Half of a robot wrist's cover, on the side away from the forearm. 50 a year, painted, handled daily, no mould money.

- Datum: the tool axis (z, up from the tool) at the height of the wrist axis, which runs along y at x = 88.
- The other half meets it at y = 0.4 and is held by three screws along y, at (x, z) = (35, 63), (−35, 28), (−27, 62). It brings two 5 mm sleeves, at the first two.
- Frame: two M3 threads facing +y at (88, 29, ±32). A web, z about −14 to 8 near x = 44, joins the frame's two barrels and lies there at y 15 to 29.
- A ring 92 across lies round the wrist axis just below y = 0. The other half's saddle runs round it with 1.5 mm of room.
- The arm is IP40: a 1 mm wire must not get in.
- Tool side: a ring 88 across, seam at z = −52.
- Keypad on top at z = 79: 60 across, with a neck of 50; half of it sits in this part.
- A 5.4 mm harness crosses from barrel to barrel at y = 33.

This half carries the cover: it alone is screwed to the frame, and the other half is screwed to it. It is printed in ASA, 2.4 mm thick, since 50 a year do not pay for a mould.

Its outside blends the 88 mm can round the tool axis into a 92 mm barrel round the wrist axis, so both meet their rings flush. The barrel closes at y = 46. That leaves over 14 mm behind the frame on the wrist axis. The cap falls away from there, and where the harness crosses the frame's rim, near x = 53, about 8 mm are left for its 5.4.

The frame's web would stop the part from going on, so the wall at the parting has a 24 x 36 mm opening there. Alone, that opening would let a 1 mm wire in through the 1.5 mm of room between the 92 mm ring and the other half's saddle, and the arm would miss IP40 by 0.5 mm. No wall of this part can stand in the web's way, so the other half's designer is asked for a rib 0.7 mm high on that saddle, facing the ring from the parting down to y = −4. It runs from z = −18 to 22, so that each end lies 2 mm under this part's wall, and leaves 1.5 − 0.7 = 0.8 mm, which keeps the wire out. Until the other half has that rib, the arm misses IP40, so no cover is made before then.

For the other half there are three bosses with 2.3 mm pilot holes. One sleeve enters a round hole and the second a slot that points at the first, so a small error in their spacing does not jam them.

On top, half of a 1 mm deep recess takes the keypad's rim, and half of a 50.4 mm hole its neck.

CAD program (CadQuery, mm):

```python
"""Wrist cap shell."""

import math
import cadquery as cq

WRIST_OFFSET = 88
HAND_SEAM = 52  # from axis 6 to the seam of axis 7
CLEAR = {2: 2.4, 2.5: 2.9, 3: 3.4, 4: 4.5, 5: 5.5, 6: 6.6, 8: 9}
SMALL_FACE = 17  # from the seam to the frame's face, on either side
SMALL_CIRCLE = 64  # screw circle in the frames
SMALL_COLLAR = 12  # depth of the frame's collar
TUBE_R = 55
BARREL_R = 46
WALL = 2.4
GAP = 0.4
WRIST_CAP = 46
WRIST_TOP = 79
SADDLE = 1.5  # room between a barrel and the saddle of the other link
WRIST_HORN = ((60, 25), (52, -15), (52, -60), (90, -60), (90, 60), (60, 60))
SHELL_BOSS, SHELL_RECESS, SHELL_SEAT, JOIN_PILOT, JOIN_DEPTH, PAINT = 9, 6.6, 2.5, 2.3, 10, 0.04
SLEEVE_D = 5
SLEEVE_DEPTH = 1.5
SLEEVE_PLAY = 0.3
SLEEVE_SLOT = 6.6
WRIST_JOINS = ((35, 63), (-35, 28), (-27, 62))  # (x, z); the first two have sleeves
KEYPAD_D, KEYPAD_NECK, KEYPAD_SINK = 60, 50, 1


def rod(a, b, r, r_end=None):
    """Round bar with ball ends from a to b."""
    (i, j, k), span, taper = [q - p for p, q in zip(a, b)], math.dist(a, b) ** 2 or 1, (r_end or r) - r

    def form(p):
        x, y, z = p[0] - a[0], p[1] - a[1], p[2] - a[2]
        t = min(max((x * i + y * j + z * k) / span, 0), 1)
        x, y, z = x - t * i, y - t * j, z - t * k
        far = math.hypot(x, y, z) or 1e-9
        return far - r - t * taper, (x / far, y / far, z / far)
    return form


def ball(at, r):
    return rod(at, at, r)


def flat(at, normal):
    """All that lies behind a plane."""
    i, j, k = cq.Vector(normal).normalized().toTuple()
    return lambda p: ((p[0] - at[0]) * i + (p[1] - at[1]) * j + (p[2] - at[2]) * k, (i, j, k))


def hollow(form):
    def other(p):
        far, (i, j, k) = form(p)
        return -far, (-i, -j, -k)
    return other


def joined(one, two, radius):
    """Both forms, with a fillet in the corner between them."""
    def form(p):
        (a, m), (b, n) = one(p), two(p)
        u, v, c = radius - a, radius - b, max(m[0] * n[0] + m[1] * n[1] + m[2] * n[2], -0.95)
        if u <= c * v or v <= c * u or c > 0.99999:
            return (a, m) if a < b else (b, n)
        out = [((u - c * v) * i + (v - c * u) * j) / (1 - c * c) for i, j in zip(m, n)]
        far = math.sqrt((u * u + v * v - 2 * c * u * v) / (1 - c * c))
        return radius - far, [w / far for w in out]
    return form


def webbed(one, two, reach):
    """Two forms that barely touch, with a web between them."""
    def form(p):
        (a, m), (b, n) = one(p), two(p)
        share = min(max(0.5 + (b - a) / reach / 2, 0), 1)
        slope = [share * i + (1 - share) * j for i, j in zip(m, n)]
        steep = math.hypot(*slope) or 1e-9
        return (b + (a - b) * share - reach * share * (1 - share)) / max(steep, 0.3), [s / steep for s in slope]
    return form


def trimmed(one, two, radius):
    """What both forms share, with its edge rounded."""
    return hollow(joined(hollow(one), hollow(two), radius))


def barrel(x, r, back, cap, crown, edge):
    """Joint barrel along y at x, from its flat back to a crowned cap."""
    tube = trimmed(rod((x, back, 0), (x, cap, 0), r), flat((0, back, 0), (0, -1, 0)), 14)
    return trimmed(tube, ball((x, cap - crown, 0), crown), edge)


def passed(marks, value):
    """How many of the rising marks a value has reached."""
    return sum(mark <= value for mark in marks)


def tube(rows):
    """Oval tube along z through rows (z, y from, y to, half its width in x), which guide it as a spline's poles do."""
    heights, poles = [r[0] for r in rows], [r[1:] for r in (rows[0], *rows, rows[-1])]

    def row(z):
        k = min(max(passed(heights, z) - 1, 0), len(rows) - 2)
        t = min(max((z - heights[k]) / (heights[k + 1] - heights[k]), 0), 1)
        a, b, c, d = (1 - t) ** 3, 3 * t ** 3 - 6 * t * t + 4, -3 * t ** 3 + 3 * t * t + 3 * t + 1, t ** 3
        return [(a * p + b * q + c * r + d * s) / 6 for p, q, r, s in zip(*poles[k:k + 4])]

    def form(p):
        (y0, y1, half), (u0, u1, wider) = row(p[2]), row(p[2] + 1)
        a, b = p[0] / half, (2 * p[1] - y0 - y1) / (y1 - y0)
        size = math.hypot(a, b) or 1e-9
        slope = (a / half / size, 2 * b / (y1 - y0) / size, math.hypot(p[0] / wider, (2 * p[1] - u0 - u1) / (u1 - u0)) - size)
        steep = max(math.hypot(*slope), 1 / 60)
        return (size - 1) / steep, [s / steep for s in slope]
    return form


def onto(form, p, inset):
    """The nearest point that lies inset under the form's face."""
    for _ in range(4):
        far, (i, j, k) = form(p)
        far += inset
        p = (p[0] - far * i, p[1] - far * j, p[2] - far * k)
        if abs(far) < 0.15:
            break
    return p


def met(form, start, ray, inset=0, reach=1):
    """Where a ray from inside meets the form's face."""
    for _ in range(25):
        point = [c + reach * w for c, w in zip(start, ray)]
        far = form(point)[0] + inset
        reach -= max(far, -15)
        if abs(far) < 0.1:
            break
    return onto(form, point, inset)


def evened(points, count):
    """So many points at even steps along a chain of points."""
    run = [0]
    for a, b in zip(points, points[1:]):
        run.append(run[-1] + math.dist(a, b))
    out = []
    for k in range(count):
        s = run[-1] * k / (count - 1)
        i = min(passed(run, s), len(points) - 1)
        out.append([u + (v - u) * (s - run[i - 1]) / (run[i] - run[i - 1] or 1) for u, v in zip(points[i - 1], points[i])])
    return out


def section(form, centre, axis, side, cone, inset, count):
    """The points where a cone of rays about the axis meets the form's face."""
    x_dir = (side - axis * side.dot(axis)).normalized()
    y_dir = axis.cross(x_dir)
    out, on = math.sin(math.radians(cone)), math.cos(math.radians(cone))
    start, ways = centre.toTuple(), list(zip(x_dir.toTuple(), y_dir.toTuple(), axis.toTuple()))
    turns = [2 * math.pi * k / count for k in range(count)]
    return [met(form, start, [(u * math.cos(t) + v * math.sin(t)) * out + w * on for u, v, w in ways], inset) for t in turns]


def sections(form, spine, side, inset=0, rings=56, count=96):
    """Even sections of a form along a spine of (point, direction) stations, which ends in a dome."""
    net, stations, side = [], [(cq.Vector(at), cq.Vector(way).normalized()) for at, way in spine], cq.Vector(side)
    for (a, m), (b, n) in zip(stations, stations[1:]):
        many = math.ceil(((b - a).Length + math.degrees(m.getAngle(n))) / 12)
        net += [section(form, a + (b - a) * (k / many), (m + (n - m) * (k / many)).normalized(), side, 90, inset, count) for k in range(many)]
    net += [section(form, *stations[-1], side, cone, inset, count) for cone in range(90, 1, -11)]
    for _ in range(3):
        net = [[onto(form, p, inset) for p in ring] for ring in zip(*(evened(line, rings) for line in zip(*net)))]
        net = [[onto(form, p, inset) for p in evened([*ring, ring[0]], count + 1)[:-1]] for ring in net]
    net = [[cq.Vector(*p) for p in ring] for ring in net]
    for k in (0, -1):  # the end sections are flat
        middle = sum(net[k], cq.Vector()) * (1 / count)
        normal = (net[k][0] - middle).cross(net[k][count // 4] - middle).normalized()
        net[k] = [p - normal * (p - middle).dot(normal) for p in net[k]]
    return net


def lofted(form, spine, side, inset=0):
    """A smooth solid through the sections."""
    wires = [
        cq.Wire.assembleEdges([cq.Edge.makeSpline(ring, periodic=True, parameters=list(range(len(ring) + 1)))])
        for ring in sections(form, spine, side, inset)
    ]
    return cq.Workplane(obj=cq.Solid.makeLoft(wires))


CAN_ROWS = [(z, -r, r, r) for z, r in ((-75, 44), (-60, 44), (-45, 44), (-30, 42), (-15, 43), (0, 44), (15, 44), (30, 43), (45, 41), (60, 39), (75, 36), (90, 32))]
WRIST_SKIN = (joined(webbed(trimmed(tube(CAN_ROWS), flat((0, 0, WRIST_TOP), (0, 0, 1)), 7), barrel(WRIST_OFFSET, BARREL_R, -18, WRIST_CAP, 110, 14), 26),
                     rod((16, 6, 46), (75, 10, 0), 29), 15),
              [((0, 0, -HAND_SEAM - 4), (0, 0, 1)), ((0, 0, -44), (0, 0, 1)), ((42, 8, 12), (0.45, 0, 0.9))], (0, 1, 0))

WRIST_BACK = SMALL_FACE + SMALL_COLLAR
WRIST_SCREWS = [(WRIST_OFFSET, side * SMALL_CIRCLE / 2) for side in (1, -1)]  # (x, z)


def saddle_room():
    """The other link's room, a wall larger, with the horn that lets it pass."""
    return (
        cq.Workplane("XZ", origin=(0, GAP + WALL, 0))
        .moveTo(WRIST_OFFSET, 0)
        .circle(BARREL_R + SADDLE + WALL)
        .extrude(80)
        .polyline(WRIST_HORN)
        .close()
        .offset2D(WALL, "intersection")
        .extrude(80)
    )


def bosses(form):
    """Those of the joins have a web to the wall that they run along."""
    out = (
        cq.Workplane("XZ", origin=(0, WRIST_BACK + PAINT, 0))
        .pushPoints(WRIST_SCREWS)
        .circle(SHELL_BOSS / 2)
        .extrude(-80)
    )
    for x, z in WRIST_JOINS:
        normal = form((x, GAP, z))[1]
        plane = cq.Plane((x, GAP + JOIN_DEPTH + 1.5, z), (normal[0], 0, normal[2]), (0, -1, 0))
        out = out.union(cq.Workplane(plane).center(5, 0).slot2D(10 + SHELL_BOSS, SHELL_BOSS).extrude(80))
    return out


def screw_ways():
    # screws into the frame
    holes = (
        cq.Workplane("XZ", origin=(0, WRIST_BACK - 1, 0))
        .pushPoints(WRIST_SCREWS)
        .circle(CLEAR[3] / 2)
        .extrude(-SHELL_SEAT - 1)
    )
    recesses = (
        cq.Workplane("XZ", origin=(0, WRIST_BACK + SHELL_SEAT - PAINT, 0))
        .pushPoints(WRIST_SCREWS)
        .circle(SHELL_RECESS / 2)
        .extrude(-70)
    )

    # screws between the halves
    loose, floor = (SLEEVE_D + SLEEVE_PLAY) / 2, SLEEVE_DEPTH + SLEEVE_PLAY
    first, second, third = WRIST_JOINS
    pilots = cq.Workplane("XZ").pushPoints([first, second]).circle(JOIN_PILOT / 2).extrude(-GAP - JOIN_DEPTH)
    sleeve = cq.Workplane("XZ").pushPoints([first]).circle(loose).extrude(-GAP - floor)
    # the second sleeve stands in a slot that points at the first
    toward = (second[0] - first[0], 0, second[1] - first[1])
    slot = (
        cq.Workplane(cq.Plane((second[0], 0, second[1]), toward, (0, -1, 0)))
        .slot2D(SLEEVE_SLOT, 2 * loose + 0.1)
        .extrude(-GAP - floor - 0.1)
    )
    plain = (
        cq.Workplane("XY", origin=(third[0], GAP, third[1]))
        .polyline([(0, -GAP), (CLEAR[3] / 2, -GAP), (CLEAR[3] / 2, 1), (JOIN_PILOT / 2, 1.5), (JOIN_PILOT / 2, JOIN_DEPTH), (0, JOIN_DEPTH)])
        .close()
        .revolve(360, (0, 0), (0, 1))
    )
    return holes.union(recesses).union(pilots).union(sleeve).union(slot).union(plain)


def wrist_shell():
    room = lofted(*WRIST_SKIN, inset=WALL).cut(saddle_room()).cut(bosses(WRIST_SKIN[0]))
    end = cq.Workplane("XY", origin=(0, 0, GAP - HAND_SEAM)).circle(1.5 * TUBE_R).extrude(-20 - GAP)
    mouth = cq.Workplane("XZ", origin=(WRIST_OFFSET, 0, 0)).circle(BARREL_R - WALL - 0.8).extrude(-GAP - WALL - 1)
    keypad = (
        cq.Workplane("XY", origin=(0, 0, WRIST_TOP - 6))
        .circle(KEYPAD_NECK / 2 + 0.2)
        .extrude(8)
        .union(cq.Workplane("XY", origin=(0, 0, WRIST_TOP - KEYPAD_SINK)).circle(KEYPAD_D / 2 + 0.2).extrude(2 + KEYPAD_SINK))
    )
    # the frame's web passes here as the cap goes on
    passage = (
        cq.Workplane("XY")
        .box(24, GAP + 2 * WALL, 36, centered=(True, False, True))
        .translate((WRIST_OFFSET / 2, 0, 2))
    )
    return lofted(*WRIST_SKIN).cut(end).cut(room).cut(mouth).cut(screw_ways()).cut(keypad).cut(passage)


PLUS_Y = cq.Workplane("XY").box(600, 200, 800, centered=(True, False, True)).translate((0, GAP, 0))

result = wrist_shell().intersect(PLUS_Y)
```
